A ball bearing sits in an aluminium flange, and its outer ring must not move back when the shaft is pushed with 88 N. Design the piece that holds it, 40,000 a year.

The bearing is 32 mm outside. Its seal lies within 13.8 mm of the axis and must not be touched. A shaft collar of 19 mm turns in the middle. Four M2.5 threads lie on a 41 mm circle, at 45 degrees to the flange's axes, in bosses whose tops are 0.15 mm lower than the bearing's face. A wall of 51 mm bore surrounds everything. Behind the bearing there is 4.6 mm of free depth, screw heads of 1.4 mm included. The inside of the motor is dry but may see condensation.

A flat plate does this job, so I stamp it from 1.2 mm DC01 and zinc plate it against condensation.

The bore is 28, so the plate overlaps the outer ring by 2 and stays 0.2 outside the seal. The body is a 38 circle. Four ears of 3.8 radius carry the screws and end 24.3 from the axis, 1.2 inside the surrounding wall. Fillets of 2 join ears and circle, which keeps sharp inner corners out of the punch.

Since the bosses lie 0.15 low, the screws pull the ears down and the plate pinches the bearing first. It acts as a stiff spring and needs no shims. Thickness and screw heads together take 2.6 of the 4.6 depth. The holes are 2.9, clearance for M2.5.

The part in FreeCAD (millimetres):

```python
"""Bearing keeper."""

import FreeCAD as App
import Part
from FreeCAD import Vector
from math import acos, cos, degrees, radians, sin

CLEAR_M25 = 2.9
KEEPER_T, KEEPER_BORE, KEEPER_D, KEEPER_PCD, KEEPER_EAR_R = 1.2, 28, 38, 41, 3.8
QUARTERS = (0, 90, 180, 270)
FILLET_R = 2


def polar(r, angle):
    return Vector(r * cos(radians(angle)), r * sin(radians(angle)), 0)


KEEPER_HOLES = [polar(KEEPER_PCD / 2, 45 + a) for a in QUARTERS]

# Each fillet centre lies FILLET_R outside both the disc and the ear
disc_r = KEEPER_D / 2
centre_r = disc_r + FILLET_R
ear_r = KEEPER_EAR_R + FILLET_R
hole_r = KEEPER_PCD / 2
spread = degrees(acos((centre_r**2 + hole_r**2 - ear_r**2) / (2 * centre_r * hole_r)))


def fillet_points(hole, angle):
    """Points on the disc, mid-fillet and on the ear."""
    centre = polar(centre_r, angle)
    on_disc = polar(disc_r, angle)
    on_ear = hole + (centre - hole) * (KEEPER_EAR_R / ear_r)
    middle = centre + ((on_disc + on_ear) * 0.5 - centre).normalize() * FILLET_R
    return on_disc, middle, on_ear


edges = []
for a, hole in zip(QUARTERS, KEEPER_HOLES):
    angle = 45 + a
    disc_1, mid_1, ear_1 = fillet_points(hole, angle - spread)
    disc_2, mid_2, ear_2 = fillet_points(hole, angle + spread)
    edges += [
        Part.Arc(disc_1, mid_1, ear_1).toShape(),
        Part.Arc(ear_1, polar(hole_r + KEEPER_EAR_R, angle), ear_2).toShape(),
        Part.Arc(ear_2, mid_2, disc_2).toShape(),
        Part.Arc(disc_2, polar(disc_r, angle + 45), polar(disc_r, angle + 90 - spread)).toShape(),
    ]

plate = Part.Face(Part.Wire(edges))
part = plate.extrude(Vector(0, 0, KEEPER_T))
part = part.cut(Part.makeCylinder(KEEPER_BORE / 2, KEEPER_T))
for hole in KEEPER_HOLES:
    part = part.cut(Part.makeCylinder(CLEAR_M25 / 2, KEEPER_T, hole))

result = part
Part.show(result)
```
